Six lengthwise rails of a small wheeled robot's deck end square in one plane, and this part ties them together across the front. The rails are 40 mm square, each with an M8 thread in its end, and their axes lie 205, 245 and 285 mm to either side of the centreline. At each end, 305 mm from the centreline, 20 mm ahead of the rail ends and on the same level, it also holds the ear of a thin front cover, drilled 9 mm, whose screw reaches 11.4 mm inward. The cover's front wall stands 80 mm ahead of the rail ends, and the joints can be tightened only from that side, before the cover goes on. When one person lifts the nose, 270 N act upward at the middle. It works indoors in disinfectant mist. Ten are needed a year.

I saw this from the same 40 x 40 slotted profile as its neighbours, 610 mm long, so the deck stays flush and needs no new stock. Screws are started in the six rail ends, and the rear slot slides over their heads. Six 9 mm holes, at 20, 60 and 100 mm from each end, let a key through from the front. They are narrower than the 10 mm slot, so its lips stay whole and only the core is cut.

Both ends are tapped M8, 22 mm deep, for the cover. The outermost key hole crosses that thread 15.5 mm in, which still leaves more than the 11.4 mm the screw uses.

Lifting bends the free middle with 270 × 0.41 / 4 = 28 N m. The profile's four hollow corners alone give about 2,600 mm³, so the stress is 11 MPa.

The model, in build123d:

```python
"""Front rail. Its origin is the middle of one end, not the robot's centreline; X runs along the rail, Y points up and Z to the robot's front."""

from build123d import *

PROFILE, PROFILE_WALL, PROFILE_R = 40, 1.8, 3
SLOT, SLOT_LEAD, LIP, LIP_END, CHAMBER, CORE, CORE_BORE, WEB_STEP = 10, 0.8, 4, 8, 20, 13, 6.8, 1.3
HALF = PROFILE / 2
M8 = 8
END_THREAD = 22
KEY_HOLE = 9
CAP = 3
RAIL_X = 245
FRONT_Y = -400
RAIL_LENGTH = 730
INNER_LENGTH = 420
INNER_X, OUTER_X, SIDE_X = RAIL_X - PROFILE, RAIL_X + PROFILE, RAIL_X + PROFILE + HALF
REAR_Y, MID_Y = FRONT_Y + RAIL_LENGTH, FRONT_Y + INNER_LENGTH + HALF
POST_LENGTH, POST_YS = 180, (-330, -220, MID_Y, REAR_Y - HALF)
ARCH_YS = (-220, 220)
UPRIGHT_LENGTH = 605
SLANT_LENGTH, TOP_LENGTH = 120, 140
X, Y, Z = Vector(1, 0, 0), Vector(0, 1, 0), Vector(0, 0, 1)
UP = (Align.CENTER, Align.CENTER, Align.MIN)
CUT = Mode.SUBTRACT


def at(origin, z=Z, x=None):
    """The place at origin whose z (and x) axes point as given."""
    z = Vector(z)
    return Plane(Vector(origin), x_dir=x or (Y if abs(z.X) > 0.01 else X), z_dir=z).location


def peg(d, start, way, length, mode=Mode.ADD):
    with Locations(at(start, way)):
        Cylinder(d / 2, length, align=UP, mode=mode)


SLOT_SIDE = [(SLOT / 2 + SLOT_LEAD, HALF), (SLOT / 2, HALF - SLOT_LEAD), (SLOT / 2, HALF - LIP), (LIP_END, HALF - LIP), (LIP_END, HALF - PROFILE_WALL),
             (CHAMBER / 2, HALF - PROFILE_WALL), (CHAMBER / 2, CHAMBER / 2 + WEB_STEP), (CORE / 2 - WEB_STEP, CORE / 2)]
VOID_IN, VOID_OUT = CHAMBER / 2 + PROFILE_WALL, HALF - PROFILE_WALL
BARS = {  # piece: length, tapped ends, key holes from its start
    "Deck rail": (RAIL_LENGTH, 2, []),
    "Inner rail": (INNER_LENGTH, 2, []),
    "Front rail": (2 * SIDE_X, 2, sorted(SIDE_X + s * x for s in (-1, 1) for x in (INNER_X, RAIL_X, OUTER_X))),
    "Middle rail": (2 * INNER_X + PROFILE, 0, [HALF, HALF + 2 * INNER_X]),
    "Rear tie": (2 * PROFILE - 2 * CAP, 0, [HALF - CAP, HALF - CAP + PROFILE]),
    "Post": (POST_LENGTH, 1, []),
    "Lower rail": (RAIL_LENGTH, 2, [y - FRONT_Y for y in POST_YS]),
    "Lower front rail": (2 * SIDE_X, 2, [SIDE_X - RAIL_X, SIDE_X + RAIL_X]),
    "Lower middle rail": (2 * RAIL_X - PROFILE, 0, []),
    "Lower rear rail": (2 * RAIL_X + PROFILE - 2 * CAP, 0, [HALF - CAP, HALF - CAP + 2 * RAIL_X]),
    "Upright": (UPRIGHT_LENGTH, 1, []),
    "Side rail": (ARCH_YS[1] - ARCH_YS[0] - PROFILE, 0, []),
    "Slant bar": (SLANT_LENGTH, 2, []),
    "Top bar": (TOP_LENGTH, 2, []),
}


def tapped_ends(piece):
    """Mouth, inward way along X and depth of each M8 thread in a bar's core."""
    length, ends, _ = BARS[piece]
    return [(0, 1, END_THREAD), (length, -1, END_THREAD)][:ends]


piece = "Front rail"

length, _, keys = BARS[piece]
with BuildPart() as bar:
    with BuildSketch(Plane.YZ) as section:
        RectangleRounded(PROFILE, PROFILE, PROFILE_R)
        with PolarLocations(0, 4):
            Polygon(*[(-u, v) for u, v in SLOT_SIDE], *SLOT_SIDE[::-1], align=None, mode=CUT)
        with GridLocations(VOID_IN + VOID_OUT, VOID_IN + VOID_OUT, 2, 2):
            Rectangle(VOID_OUT - VOID_IN, VOID_OUT - VOID_IN, mode=CUT)
        fillet([v for v in section.vertices() if abs(abs(v.X) + abs(v.Y) - 2 * VOID_OUT) < 0.01 and abs(abs(v.X) - abs(v.Y)) < 0.01], PROFILE_R - PROFILE_WALL)
        Circle(CORE_BORE / 2, mode=CUT)
    extrude(amount=length)
    for mouth, way, depth in tapped_ends(piece):
        peg(M8, (mouth, 0, 0), X * way, depth, CUT)
    if keys:
        with Locations(*[(x, 0) for x in keys]):
            Hole(KEY_HOLE / 2)

result = bar.part
```
